Along each side of a truck's overhead guard, the 15.9 mm roof plate has notches 45 wide at a pitch of 110 mm, which leave lands 65 long. The notches' outer corners are rounded to 4. Under the edge of each land, and of the 65 beyond each outer notch, goes a small piece that gives the roof a blunt face, at least 50 mm deep with the plate itself, in place of a thin edge that goods or a ladder could catch. Its outer face is flush with the roof's edge, and the side header's face lies 40 further in. It takes only light knocks, indoors. A truck has eight, so 480 are needed a year.

What is wanted is a deeper edge, not a stronger roof, so a plain plate is enough. It is S235, 4.76 thick, laser-cut, and welded under the roof before painting.

- **Depth:** 40 mm, which with the 15.9 mm roof makes a face of 56.
- **Length:** 57 mm. That leaves 4 at each end of the 65 land, so the rib stops where the notch corners begin to curve and has a straight edge to be welded to.
- **Corners:** the two lower ones are rounded to 6, and the cut edges are broken by hand, because people reach up there. The upper corners stay square against the roof.

The shape is symmetrical, so one part serves both sides and every place. Nothing is bent, and all eight can be nested in sheet left over from larger parts.

The part in build123d (millimetres):

```python
"""Roof rib."""

import math
from build123d import *

T5 = 4.76
ROOF_RIB = (65, 40)


def outline(*corners):
    """A face through corners (u, v), or (u, v, radius)."""
    points, ends, edges = [Vector(*c[:2]) for c in corners], [], []
    for i, (p, corner) in enumerate(zip(points, corners)):
        a, b = (points[i - 1] - p).normalized(), (points[(i + 1) % len(points)] - p).normalized()
        r, half = corner[2] if len(corner) > 2 else 0, math.radians(a.get_angle(b) / 2)
        ends.append((p + a * (r / math.tan(half)), p + b * (r / math.tan(half))))
        if r:
            edges.append(Edge.make_three_point_arc(ends[-1][0], p + (a + b).normalized() * (r / math.sin(half) - r), ends[-1][1]))
    edges += [Edge.make_line(a[1], b[0]) for a, b in zip(ends, ends[1:] + ends[:1]) if (a[1] - b[0]).length > 1e-6]
    face = Face(Wire.combine(edges)[0])
    return face if face.normal_at().Z > 0 else -face


def both_sides(*corners):
    """Corners on the right, followed by their mirror images."""
    return [*corners, *((-c[0], *c[1:]) for c in corners[::-1])]


length = ROOF_RIB[0] - 8
depth = ROOF_RIB[1]

with BuildPart() as plate:
    with BuildSketch(Plane.YZ):
        add(outline(*both_sides((length / 2, -depth, 6), (length / 2, 0))))
    extrude(amount=T5)

result = plate.part
```
